Between a bath's shaft seal and the bearing outside it, this ring has two jobs: it leads leaked medium away, and during assembly it centres a ground 25 mm h6 bar on the seal's seat. It sits in a bore 54 mm across and 13 mm deep. Measured from that bore's floor, where it must keep a lip seal of 40 mm outside diameter in place, a 5.8 mm drain hole enters from below at 5 mm, and a retaining plate with a 42 mm opening closes the bore at 13 mm. In service a 24.3 mm shaft neck turns inside it without touching, wet and at 37 °C. Ten are needed a year.

Centring decides how this ring is made. Its 53.96 mm outside and the 25.04 mm bore of its web are turned in one chucking, so they run true to each other. With 0.02 mm of radial play at each, the bar lies within about 0.05 mm of the bore's centre. The shaft's neck later clears the web by 0.37 mm.

Acetal turns cleanly and doesn't rust. The web is only 3 mm thick and lies at the outer end. Behind it the ring opens to 35 mm, which makes room for leaked medium and still covers the rim of the 40 mm seal.

Six 4 mm holes lead from there to an outside groove, 5 mm wide with a 46 mm floor, in line with the drain hole. The ring therefore drains at whatever angle it is turned to, but it is fitted with a hole at the bottom: with the lowest point midway between two holes, medium would stand 1.4 mm deep in it. At 12.9 mm long it stays 0.1 mm below the wall.

The part in build123d (millimetres):

```python
"""Lantern ring."""

from build123d import *

RING_BORE = 25
PILOT_D, PILOT_DEEP = 54, 13  # seat of the lantern ring, bored in line with the seal's
WEEP_AT = 8
LANTERN_PLAY, LANTERN_L, LANTERN_EDGE = 0.04, PILOT_DEEP - 0.1, 0.5
LANTERN_ROOM, LANTERN_WEB, LANTERN_WEB_T = 35, RING_BORE + LANTERN_PLAY, 3
LANTERN_GROOVE, LANTERN_HOLE, LANTERN_HOLES, LANTERN_AT = (46, 5), 4, 6, PILOT_DEEP - WEEP_AT
UP = (Align.CENTER, Align.CENTER, Align.MIN)


def half_section(*points):
    """A closed outline of (radius, z) points, to revolve about z."""
    with BuildSketch(Plane.XZ) as section:
        with BuildLine():
            Polyline(*points, close=True)
        make_face()
    return section.sketch


def groove_section(floor, width, z):
    """An outside groove, by its floor's diameter, to revolve about z."""
    return half_section((floor / 2, z - width / 2), (floor, z - width / 2), (floor, z + width / 2), (floor / 2, z + width / 2))


LANTERN_D, WEB_AT = PILOT_D - LANTERN_PLAY, LANTERN_L - LANTERN_WEB_T
LANTERN_OUTSIDE = [(LANTERN_D / 2 - LANTERN_EDGE, 0), (LANTERN_D / 2, LANTERN_EDGE), (LANTERN_D / 2, LANTERN_L - LANTERN_EDGE), (LANTERN_D / 2 - LANTERN_EDGE, LANTERN_L)]
LANTERN_INSIDE = [(LANTERN_ROOM / 2, 0), (LANTERN_ROOM / 2, WEB_AT), (LANTERN_WEB / 2 + LANTERN_EDGE, WEB_AT), (LANTERN_WEB / 2, WEB_AT + LANTERN_EDGE),
                  (LANTERN_WEB / 2, LANTERN_L - LANTERN_EDGE), (LANTERN_WEB / 2 + LANTERN_EDGE, LANTERN_L)]

with BuildPart() as ring:
    revolve(half_section(*LANTERN_OUTSIDE, *LANTERN_INSIDE[::-1]), Axis.Z)
    revolve(groove_section(*LANTERN_GROOVE, LANTERN_AT), Axis.Z, mode=Mode.SUBTRACT)
    with Locations((0, 0, LANTERN_AT)), PolarLocations(0, LANTERN_HOLES):
        with Locations(Pos(LANTERN_WEB / 2, 0) * Rot(0, 90, 0)):
            Cylinder(LANTERN_HOLE / 2, LANTERN_WEB, align=UP, mode=Mode.SUBTRACT)

result = ring.part
```
